Hoses and cables for a welding robot come up through the boom's swivel axis. They need a post that shields them from behind and from both sides, and holds up the arch that leads to the arm.

Datum: the swivel axis on the boom's top face; x toward the robot.

- Foot plate: 10 thick, with an 80 × 200 opening centred at x = 5, and screws at y = ±155
- Clamp plate: 10 thick and 250 wide, upright, with its front face at x = −39.5. It stands inside the post, carries the hose clamps and reaches above the top
- Hose support: its foot sits at z = 735 and its spring bends the post with up to 92 N m
- Cables must be laid in from the front, and two loops leave there toward the robot
- Near the top, the arch needs free space ahead of the clamp plate

Spatter falls on it. 100 a year.

Three closed sides and an open front make a channel: one S235 sheet, 5 thick, laser-cut and bent twice, then welded to foot and clamp plate.

The inside width is 250, so the clamp plate fits between the flanges and ties them together. Outside it is 260, which leaves 25 to the foot screws' centres. The back stands at x = −138 and the flanges reach x = 42, so they flank most of the cable opening.

The post ends at z = 705. Above z = 530 the flanges slope back to x = −42, level with the clamp plate, which frees the front for the arch.

Bending is slight: 92,000 N mm on a section modulus of about 25,000 mm³ at the narrow top is 4 MPa. The bends have a 6.5 inside radius. Open edges are broken 0.3, because cables and hands touch them; the foot edge stays square for its weld.

CAD program (CadQuery, mm):

```python
"""Hose post."""

import cadquery as cq

EDGE_BREAK = 0.3  # on the cut edges of large plates and sections that a hand meets

POST_W, POST_H, POST_T, POST_BEND, POST_BACK, POST_FRONT, POST_SHOULDER, POST_NECK, POST_FOOT_T = 260, 705, 5, 6.5, -138, 42, 530, -42, 10


def make_hose_post():
    y, t, r = POST_W / 2, POST_T, POST_BEND
    half = [(POST_BACK, y), (POST_FRONT, y), (POST_FRONT, y - t), (POST_BACK + t, y - t)]
    post = (
        cq.Workplane("XY", origin=(0, 0, POST_FOOT_T))
        .polyline([*half, *[(px, -py) for px, py in half[::-1]]])
        .close()
        .extrude(POST_H - POST_FOOT_T)
    )
    # bends: inside, then outside
    post = post.edges("|Z").edges(">>X[1]").fillet(r)
    post = post.edges("|Z").edges("<X").fillet(r + t)

    slope = (
        cq.Workplane("XZ", origin=(0, y, 0))
        .polyline([(POST_FRONT, POST_SHOULDER), (POST_FRONT, POST_H), (POST_NECK, POST_H)])
        .close()
        .extrude(POST_W)
    )
    post = post.cut(slope)

    # the front, sloping and top edges; the foot stays square for welding
    return (
        post.faces(">X or >Z or >(2,0,1)")
        .edges()
        .filter(lambda edge: abs(edge.Length() - t) > 0.001)
        .chamfer(EDGE_BREAK)
    )


result = make_hose_post()
```
